A computer module gives off 5 W inside a sealed plastic box with no fan. Its case must stay under 85 °C while the air in the box is at 45 °C.

Datum: the centre of its circuit board, which is 104 × 76 mm, with z = 0 on the board's upper face. The module is 42 mm square and 5.5 mm high, centred at x = −13, y = 0. A soft thermal pad, 36 mm square and 1.8 thick, lies on it. Spacers 7 mm high stand at (±43, ±18), for 2.9 mm screws that go down through them into the chassis.

Plugs and their cables rise along both long edges, at y = ±31. To the right the box is free as far as x = 120; to the left, other parts begin at x = −60. 50,000 boxes a year.

With no fan, surface does the work. A plate of 150 × 48 mm has 0.0144 m² on both faces, so 5 W at 40 K asks for 5 / (0.0144 × 40) = 8.7 W/m²K. Still air gives about 5, and radiation from a black surface about 6 more. Bare aluminium radiates hardly at all and would fall short, so the plate is anodised black.

The width of 48 mm stays clear of the plugs. The length goes to the right, 49 mm past the board's edge, where air reaches both faces.

At 2 mm thick the far end runs about 12 K cooler than the module; at 1 mm it would be about 19 K, and the end would do less. The face over the board cools less well than the sum assumes, so the module's temperature still has to be measured.

On its spacers the plate squeezes the pad by 0.3 mm. Flat, with four 3.2 mm holes, it is blanked from strip in one stroke.

The part in CadQuery (millimetres):

```python
"""Heat spreader. The origin is the centre of its lower face, which lies at (26, 0, 7) from the centre of the board's upper face."""

import cadquery as cq

MAIN_BOARD_HOLES = [(x, y) for x in (-43, 43) for y in (-18, 18)]


def shifted(points, x, y):
    return [(x + u, y + v) for u, v in points]


SPREADER, SPREADER_X = (150, 48, 2), 26  # black, and reaching past the board into free air
SPREADER_HOLES = shifted(MAIN_BOARD_HOLES, -SPREADER_X, 0)
radius = 4
d = 3.2

result = (
    cq.Workplane("XY")
    .box(*SPREADER, centered=(True, True, False))
    .edges("|Z")
    .fillet(radius)
    .faces(">Z")
    .workplane(origin=(0, 0, 0))
    .pushPoints(SPREADER_HOLES)
    .hole(d)
)
```
